This arm holds the electrical box of a steam press out from an upright. Its root is welded to a vertical steel plate. From there it runs level, at 55° to the plate's normal.

Take the point where the arm's centreline meets the plate as datum. The box's flat back lies against the side of the arm that makes the sharp angle with the plate. Two M6 screws come through the box at 165 and 325 mm along the arm, at mid-height, and reach 7 mm into it.

The full box weighs about 10 kg, and someone may lean on it with 300 N. The box must not droop or shake. One per machine, 40 a year.

I choose solid 30 mm square bar in S235. A light tube would carry the weight, but a 3 mm wall gives M6 only three threads. In solid bar I can tap 10 mm deep, directly where the box sits, with no nuts behind.

Strength is then ample: 400 N at 245 mm is 98 N m, and 98,000 / 4,500 mm³ = 22 MPa at the root. The box's own weight bends the arm by less than 0.1 mm.

The root is sawn at 55°, so the whole slanted face meets the plate and can be welded all round. The other end is square, 345 mm out on the centreline, which leaves 20 mm beyond the outer screw. Sawing, two tapped holes and a coat with its weldment are all it needs.

The model, in build123d:

```python
"""Box arm. The origin is the datum on the plate; z runs out along the arm, y is vertical in the machine, and the box lies on the -x side."""

import math
from build123d import *

UP = (0, 0, 1)
DOWN = (0, 0, -1)
INWARD = (1, 0, 0)
G14 = 13.16
THREADS = {4: (0.7, 3.3), 5: (0.8, 4.2), 6: (1, 5), 8: (1.25, 6.8), 10: (1.5, 8.5), G14: (1.337, 11.8)}  # pitch, tap drill
CLEAR = {3: 3.4, 4: 4.5, 5: 5.5, 6: 6.6, 8: 9, 10: 11}
STATION_ANGLE = 47
LEG_SLIDE = 20
BAR = 30
BOX_ARM_L = 345
BOX_YAW = 8
BOX_AT = 245
DIN_SCREW_X = (-80, 80)


def slope(degrees):
    return math.tan(math.radians(degrees))


def hole(where, d, depth, along=DOWN, **more):
    return dict(at=tuple(where), along=tuple(along), d=d, depth=depth, **more)


def tapped(where, size, length, along=DOWN):
    """A tapped hole that takes a screw over that length."""
    pitch, core = THREADS[size]
    return hole(where, core, length + 4 * pitch, along, tap=size, pitch=pitch, tap_depth=length + 2 * pitch)


def drill(holes):
    """Cuts drilled, tapped, reamed and countersunk holes into the part in hand."""
    cutters = []
    for h in holes:
        core, wide = h["d"] / 2, h.get("tap", h.get("ream", h["d"])) / 2
        sink, step = h.get("countersink", 2 * wide) / 2, h.get("tap_depth", h["depth"])
        outline = [(0, 0), (sink, 0), (wide, sink - wide), (wide, step), (core, step), (core, h["depth"]), (0, h["depth"] + core / slope(59))]
        face = Face(Wire.make_polygon([(r, 0, z) for r, z in dict.fromkeys(outline)]))
        cutters.append(Solid.revolve(face, 360, Axis.Z).moved(Location(Plane(h["at"], z_dir=h["along"]))))
    if cutters:
        add(cutters, mode=Mode.SUBTRACT)


def length_of(size, wall, start, end, mitres=(0, 0), holes=(), thick=None, slots=()):
    """A length of square tube along z, or of solid bar if it has no wall; a mitre tips its end toward x. Slots for a leg's screws lie in the wall toward x."""
    return dict(size=size, thick=thick or size, wall=wall, r=1.5 * wall, ends=(start, end), mitres=mitres, holes=list(holes), slots=slots)


BOX_ARM = length_of(BAR, 0, 0, BOX_ARM_L, (-STATION_ANGLE - BOX_YAW, 0), [tapped((-BAR / 2, 0, BOX_AT - x), 6, 8, INWARD) for x in DIN_SCREW_X])
cut = BOX_ARM

size, wall, (start, end) = cut["size"], cut["wall"], cut["ends"]
with BuildPart() as tube:
    with BuildSketch(Plane.XY.offset(start - size)):
        if wall:
            RectangleRounded(size, size, cut["r"])
            RectangleRounded(size - 2 * wall, size - 2 * wall, cut["r"] - wall, mode=Mode.SUBTRACT)
        else:
            Rectangle(cut["thick"], size)
    extrude(amount=end - start + 2 * size)
    for z, mitre, keep in zip(cut["ends"], cut["mitres"], (Keep.TOP, Keep.BOTTOM)):
        split(bisect_by=Plane((0, 0, z), z_dir=(-slope(mitre), 0, 1)), keep=keep)
    drill(cut["holes"])
    for z in cut["slots"]:
        with BuildSketch(Plane((size / 2, 0, z), UP, INWARD)):
            SlotCenterToCenter(LEG_SLIDE, CLEAR[8])
        extrude(amount=-wall, mode=Mode.SUBTRACT)

result = tube.part
```
